On a ball-collecting robot, two toothed belts carry a light cage up, over a pair of pulleys and down the other side. This part joins the cage to the back of the right-hand belt. Heights are from the upper of two tie points.

- Belt: 10 mm wide. Miniature cable ties, 1.8 mm wide, hold it at 0 and at −6 mm.
- Cage: a 3 mm acrylic wall from +3.5 to +79.5 mm, parallel to the belt, with M3 holes at +29.5 and +50.5 mm, 2.5 mm inward of the belt's middle.
- The gap between belt and cage wall is 3 mm.
- The belt and pulley pass over the belt-side face, so nothing may stand out from it.
- The cage must not lean away from the belt.
- Worst load: 13 N upward at the cage's far edge, 99 mm from the belt, when it lands on the floor.
- One is needed, indoors.

The gap sets the thickness, so the strip is 3 mm aluminium sheet, laser cut, with the screw holes countersunk afterwards. The countersinks are in the belt-side face, and the heads lie flush where the belt passes.

The body is 15 mm wide and 74 mm long. Its outer edge is flush with the belt's, and the extra 5 mm on the inner side makes room for two 2.2 mm holes just past the belt's inner edge. Each tie goes through a hole and round the belt, so it can't slide along the strip.

Two ties 6 mm apart can't stop the cage from leaning. An 8 mm wide heel therefore runs on along the belt and ends 26.5 mm below the lower tie. When the cage tips, the heel presses on the belt's back.

Landing on the floor gives 13 N × 99 mm = 1290 N mm. Across a tie hole the section is 12.8 × 3 mm, so the stress is about 67 MPa; at the root of the heel it is a little higher, under 80 MPa. The lower corners are rounded to 2 mm.

The part in build123d (millimetres):

```python
"""Right cage strip. Heights run along y, with the upper tie point at y = 92.5; the belt-side face is at z = 3, and the belt's outer edge is toward +x."""

from build123d import *

M3_HOLE = 3.4
BASE_TOP = -21
BOX_DROP = 34
BOX_Z = BASE_TOP + BOX_DROP
PITCH = 3
PULLEY_TEETH = 36
BELT_TEETH = 98
BELT_W = 10
CENTRES = PITCH * (BELT_TEETH - PULLEY_TEETH) / 2
PIVOT_Z = BOX_Z + CENTRES
STRIP_W = 15
STRIP_T = 3
STRIP_TOP = 155
STRIP_BOTTOM = 81
STRIP_SCREWS = (122, 143)
HEEL_W, HEEL_END = 8, 60  # each strip's heel lies on its belt, and keeps the cage from leaning back or from riding up on a ball
COUNTERSINK_D = 6.8
BELT_TIE_T = 0.8
TIE_HOLE = 2.2
TIED_TEETH = (4, 6)
TIE_ZS = [PIVOT_Z - (k + 0.5) * PITCH for k in TIED_TEETH]
CUT = Mode.SUBTRACT


def tie_holes(side):
    """Just inside the belt's inner edge, from the middle of the strip."""
    return [(side * (STRIP_W / 2 - BELT_W - BELT_TIE_T / 2), z) for z in TIE_ZS]


side = 1

outer, heel = side * STRIP_W / 2, side * (STRIP_W / 2 - HEEL_W)
with BuildPart() as strip:
    with BuildSketch() as outline:
        Polygon((outer, HEEL_END), (outer, STRIP_TOP), (-outer, STRIP_TOP), (-outer, STRIP_BOTTOM), (heel, STRIP_BOTTOM), (heel, HEEL_END), align=None)
        fillet(outline.vertices().filter_by(lambda v: v.Y < TIE_ZS[-1]), 2)
        with Locations(*tie_holes(side)):
            Circle(TIE_HOLE / 2, mode=CUT)
    extrude(amount=STRIP_T, dir=(0, 0, 1))
    with Locations(*[(0, z, STRIP_T) for z in STRIP_SCREWS]):
        CounterSinkHole(M3_HOLE / 2, COUNTERSINK_D / 2, counter_sink_angle=90)

result = strip.part
```
